Needed: the one-way drive between a toy's winding shaft and its main gear wheel, on the same axis.

- The shaft has a round neck, 4.2 mm in diameter, which is spread over this part and into its hole once it is on.
- The wheel is 1.0 mm thick, and its face lies 0.15 mm below this part. It has six windows on a radius of 6.2 mm, each 2.8 mm radially and 2.4 mm along the circle.
- The spring drives the wheel through this part with 45 N mm. If the key is forced the wrong way, up to 250 N mm passes before the gear teeth give.
- In winding, the shaft turns the other way and the wheel stands still. The part must slip and catch again, with little drag.
- Room: 18 mm across. Another wheel turns 1.5 mm above the main wheel's face.
- Made in 16,000 a year; it must not loosen or wear out.

With 1.5 mm of height there is no room for a pawl, its pivot and its spring, so one thin disc does all three jobs. It is blanked from hardened 0.25 mm spring steel and blackened.

Three fingers, 1.8 mm wide, run along the 6.2 mm radius. Their tips bend down 20 degrees and dip about 0.45 mm into the windows. Running down, the ends push the wheel; in winding, the slopes ride out. With windows every 60 degrees all three drop together, six times a turn.

Each finger pushes with 45 / (3 x 6.2) = 2.4 N. The wrong way it is 13 N at most, against about 30 N for buckling over the finger's 6.3 mm.

Lifting a tip 0.46 mm bends it with about 890 MPa, which calls for spring steel. It presses with 2.6 N, so three fingers drag with some 7 N mm.

The 4.25 mm hexagon hole carries the torque, as the neck's metal is spread into its corners.

The model, in CadQuery:

```python
"""Click. Three fingers dip into the main wheel's windows: their ends drive it, and their slopes slip over it in winding."""

from math import cos, radians, sin
import cadquery as cq

PRESS = 0.05  # here the play of the hexagon hole over the shaft's round neck, until that is spread
CLICK_AF = 4.2
CLICK_T, CLICK_HUB_D, CLICK_R, FINGERS, FINGER_W, FINGER_L = 0.25, 7.6, 6.2, 3, 1.8, 4.4
FINGER_TIP, FINGER_DIP, FINGER_BEND_R, CLICK_ARM_W = 1.6, 20, 1.0, 2
WINDOW_END = 1.8

FINGER_REACH = FINGER_L + (FINGER_BEND_R + CLICK_T) * sin(radians(FINGER_DIP)) + FINGER_TIP * cos(radians(FINGER_DIP))

root, outer, inner = WINDOW_END - FINGER_REACH, CLICK_R + FINGER_W / 2, CLICK_R - FINGER_W / 2


def on_bend(radius, angle):
    """A point of the finger's bend, seen from the side, at an angle from the bend's start."""
    return (root + FINGER_L + radius * sin(radians(angle)), radius * cos(radians(angle)) - FINGER_BEND_R)


arm = (
    cq.Workplane("XY")
    .polyline([
        (0, 0),
        (0, -CLICK_HUB_D / 2),
        (inner - CLICK_ARM_W / 2, root - CLICK_ARM_W),
        (CLICK_R, root - CLICK_ARM_W / 2),
        (outer, root),
        (inner - CLICK_ARM_W / 2, root),
    ])
    .close()
    .extrude(CLICK_T)
)

bend_outer_r = FINGER_BEND_R + CLICK_T
finger = (
    cq.Workplane("YZ", origin=(CLICK_R, 0, 0))
    .moveTo(root, 0)
    .lineTo(root + FINGER_L, 0)
    .threePointArc(on_bend(FINGER_BEND_R, FINGER_DIP / 2), on_bend(FINGER_BEND_R, FINGER_DIP))
    .polarLine(FINGER_TIP, -FINGER_DIP)
    .polarLine(CLICK_T, 90 - FINGER_DIP)
    .lineTo(*on_bend(bend_outer_r, FINGER_DIP))
    .threePointArc(on_bend(bend_outer_r, FINGER_DIP / 2), on_bend(bend_outer_r, 0))
    .lineTo(root, CLICK_T)
    .close()
    .extrude(FINGER_W / 2, both=True)
    .faces(">Y")
    .edges("not |X")
    .fillet(CLICK_T)
)

click = cq.Workplane("XY").circle(CLICK_HUB_D / 2).extrude(CLICK_T)
for k in range(FINGERS):
    angle = 360 / FINGERS * k
    click = click.union(arm.rotate((0, 0, 0), (0, 0, 1), angle))
    click = click.union(finger.rotate((0, 0, 0), (0, 0, 1), angle))

hexagon = cq.Workplane("XY").polygon(6, (CLICK_AF + PRESS) / cos(radians(30))).extrude(CLICK_T)

result = click.cut(hexagon)
```
